Behind the doors of a tensile tester's cabinet, an upright wall must separate the 230 V switchgear from anyone who opens them.

Datum: centreline, frame's front face (y = 0, to the rear), top of the floor pan (z = 0).

- The belt guard's underside is at z = 324.7 mm. Guard and pan have M4 threads at x = ±230, y = 73 mm.
- Side panels: x = ±370 mm. The wall goes in from an open side.
- Door catches on the pan reach back to y = 50 mm.
- Two door switches, 24 mm wide and 18 mm high, lie on the pan at x = ±110 mm and end at y = 64 mm. Their terminals face rearward and belong behind the wall.
- A hatch under the guard starts at y = 81 mm.
- Fitters reach the gear through an opening, shut by a clear cover of 564 x 302 mm centred at z = 170.4 mm. Its M4 screws are at x = 0 and ±224 mm, z = 28.4 and 312.4 mm.
- The guard is bare zinc and earths the wall.
- 150 a year.

I make the wall from one 1.21 mm galvanised sheet, laser cut and folded. Left uncoated, it is earthed where it is screwed to the guard.

The wall stands at y = 60 mm, so the door switches pass through it and their terminals end up behind. Two notches, 25 x 19 mm, let them through with 0.5 mm at each side. The width of 736 mm leaves 2 mm to each side panel. The height of 323.7 mm leaves 1 mm under the guard: a wall that filled the 324.7 mm between pan and guard exactly would jam on its way in from the side as soon as a fold came out a few tenths over. The upper screws draw the guard down onto the top lip.

Lips at top and bottom carry the screws. Both point to the rear, toward the threads; a forward one at the bottom would hit the door catches. They end at y = 80 mm, 1 mm short of the hatch, and their screws are reached through the service opening.

That opening is 528 x 266 mm, so the cover laps it by 18 mm all round. Six 5.4 mm holes around it take clinch nuts, which let the cover be screwed on from the door side alone.

The part in build123d (millimetres):

```python
"""Bulkhead. Stands between floor pan and belt guard, and walls the mains gear off from the doors.

The brief's datum lies at x = 0, y = -210, z = 109.62 here.
"""

from math import acos, sin, tan
from build123d import *

PANEL = 1.21
SKIN = 1.52
CLEAR = {3: 3.4, 4: 4.5, 5: 5.5, 6: 6.6, 8: 9, 10: 11, 12: 13.5}
CLINCH_HOLE = {3: 4.2, 4: 5.4}
UP = (0, 0, 1)
DOWN = (0, 0, -1)
RIGHT = (1, 0, 0)
FORE = (0, -1, 0)
AFT = (0, 1, 0)
SIDES = (-1, 1)
TUBE = 38.1
TOP_RAIL = 44.45
CAB_BOTTOM = 70
CAB_TOP = 480
SILL, LINTEL = CAB_BOTTOM + TUBE, CAB_TOP - TOP_RAIL
FLOOR_TOP = SILL + SKIN
INTERLOCK_X = 110
BULKHEAD_X, BULKHEAD_Y, BULKHEAD_LIP, BULKHEAD_HOLES, SWITCH_NOTCH = 368, -150, 20, 460, (25, 19)
GEAR_WINDOW = (528, 266)
WINDOW_Z = 280
COVER_LAP = 18
BULKHEAD_PLAY = 1  # under the belt guard, so that the wall slides in from the side


def at(x=0, y=0, z=0, way=UP):
    """A place whose z points along way: out of the face, for a screw or its hole."""
    return Location(Plane((x, y, z), x_dir=AFT if abs(way[0]) == 1 else RIGHT, z_dir=way))


def on(points, z=0, way=UP):
    return [at(x, y, z, way) for x, y in points]


def pair(w, x=0, y=0):
    return [(x + s * w / 2, y) for s in SIDES]


def within(frames, places):
    return [frame * place for frame in frames for place in places]


def outline(corners, plane=Plane.XY):
    """A sketch through corners (u, v), or (u, v, radius) where they are rounded."""
    points, ends, arcs = [Vector(c[0], c[1]) for c in corners], [], []
    for k, (corner, p) in enumerate(zip(corners, points)):
        if len(corner) == 2:
            ends.append((p, p))
            continue
        a, b = (points[k - 1] - p).normalized(), (points[(k + 1) % len(points)] - p).normalized()
        half, r = acos(a.dot(b)) / 2, corner[2]
        ends.append((p + a * (r / tan(half)), p + b * (r / tan(half))))
        arcs.append(Edge.make_three_point_arc(ends[-1][0], p + (a + b).normalized() * (r / sin(half) - r), ends[-1][1]))
    lines = [Edge.make_line(ends[k - 1][1], end[0]) for k, end in enumerate(ends) if (ends[k - 1][1] - end[0]).length > 1e-6]
    face = Face(Wire.combine(lines + arcs, 1e-5)[0])
    return plane * (face if face.normal_at().Z > 0 else -face)


def folded(line, t, plane=Plane.XY):
    """The section of a bent sheet: the metal lies left of line, and the inside radius is t."""
    points = [Vector(*p) for p in line]
    ways = [(b - a).normalized() for a, b in zip(points, points[1:])]
    near, far = [], []
    for p, a, b in zip(points, [ways[0], *ways], [*ways, ways[-1]]):
        q, turn = p + Vector(UP).cross(a + b) * (t / (1 + a.dot(b))), a.cross(b).Z
        radii = ((), ()) if abs(turn) < 1e-9 else ((2 * t,), (t,)) if turn > 0 else ((t,), (2 * t,))
        near.append((p.X, p.Y, *radii[0]))
        far.append((q.X, q.Y, *radii[1]))
    return outline(near + far[::-1], plane)


def block(x0, x1, y0, y1, z0, z1, r=0, mode=Mode.ADD):
    corners = [(x, y, r) if r else (x, y) for x, y in ((x0, y0), (x1, y0), (x1, y1), (x0, y1))]
    extrude(outline(corners, Plane.XY.offset(z0)), z1 - z0, mode=mode)


def boss(d, z0, z1, places=(Location(),), mode=Mode.ADD):
    with Locations(*[place * Pos(0, 0, (z0 + z1) / 2) for place in places]):
        Cylinder(d / 2, z1 - z0, mode=mode)


def drill(places, d, depth):
    boss(d, -depth, 0, places, Mode.SUBTRACT)


LIP_HOLES = pair(BULKHEAD_HOLES, y=BULKHEAD_Y + BULKHEAD_LIP - 7)
WINDOW = at(0, BULKHEAD_Y, WINDOW_Z, FORE)
WINDOW_HOLES = [(k * (GEAR_WINDOW[0] / 2 - 40), s * (GEAR_WINDOW[1] + COVER_LAP) / 2) for k in (-1, 0, 1) for s in SIDES]

lip, top, (width, height) = BULKHEAD_Y + BULKHEAD_LIP, LINTEL - PANEL - BULKHEAD_PLAY, SWITCH_NOTCH
with BuildPart() as part:
    extrude(folded([(lip, top), (BULKHEAD_Y, top), (BULKHEAD_Y, FLOOR_TOP), (lip, FLOOR_TOP)], PANEL, Plane.YZ), BULKHEAD_X, both=True)
    with BuildSketch(Plane(WINDOW)):
        RectangleRounded(*GEAR_WINDOW, 8)
    extrude(amount=-PANEL, mode=Mode.SUBTRACT)
    for x, _ in pair(2 * INTERLOCK_X):
        block(x - width / 2, x + width / 2, BULKHEAD_Y, lip, FLOOR_TOP, FLOOR_TOP + height, mode=Mode.SUBTRACT)
    drill(within([WINDOW], on(WINDOW_HOLES)), CLINCH_HOLE[4], PANEL)
    drill(on(LIP_HOLES, top) + on(LIP_HOLES, FLOOR_TOP, DOWN), CLEAR[4], PANEL)

result = part.part
```
